- Holds an optical level switch in the floor of a drone's pesticide tank, to report when it is empty.
- Tank: HDPE, 3 mm thick and flat at this place. A hole can be cut to suit.
- Switch: G1/4 stud, 9 mm long, screwed in from below and sealed by a ring under its 17 mm hexagon. Its prism begins where the stud ends and has to stand in the liquid, as low as possible.
- A neighbouring outlet fitting leaves 28 mm of room from this part's axis.
- Must never leak, and the switch must be replaceable.
- One per drone, 300 a year.

The stud's length decides the height. If 9 mm of thread is to end level with the tank's inner floor, and the floor takes 3 mm, then 6 mm must stand below. The G1/4 thread therefore runs right through, and the prism starts exactly at the liquid.

A 3 mm wall is too thin to tap, so the thread sits in a separate boss of the same HDPE, which can be spin-welded to the floor. It is turned from bar, the sensible way at 300 a year.

A 17.8 mm spigot centres it in an 18 mm hole and keeps 2.3 mm of plastic round the thread. The flange is 28 mm across: wide enough for the weld above and for the switch's sealing ring below, and well clear of the outlet. Its lower edge is chamfered by 1 mm.

The model, in CadQuery:

```python
"""Level boss. Spin-welded under the sump, and tapped G1/4 for the level switch"""

import cadquery as cq

TANK_WALL = 3
OUTLET_D = 28
LEVEL_BOSS_L = 6
LEVEL_SPIGOT = 18
G14_D = 13.16


def about_z(points):
    """The piece that is turned about z from its half section [(diameter, z), ...]."""
    return (
        cq.Workplane("XZ")
        .polyline([(d / 2, z) for d, z in points])
        .close()
        .revolve(360, (0, 0, 0), (0, 1, 0))
    )


LEVEL_OUTSIDE = [(LEVEL_SPIGOT - 0.2, TANK_WALL), (LEVEL_SPIGOT - 0.2, 0), (OUTLET_D, 0), (OUTLET_D, 1 - LEVEL_BOSS_L), (OUTLET_D - 2, -LEVEL_BOSS_L)]
points = LEVEL_OUTSIDE + [(G14_D, -LEVEL_BOSS_L), (G14_D, TANK_WALL)]

result = about_z(points)
```
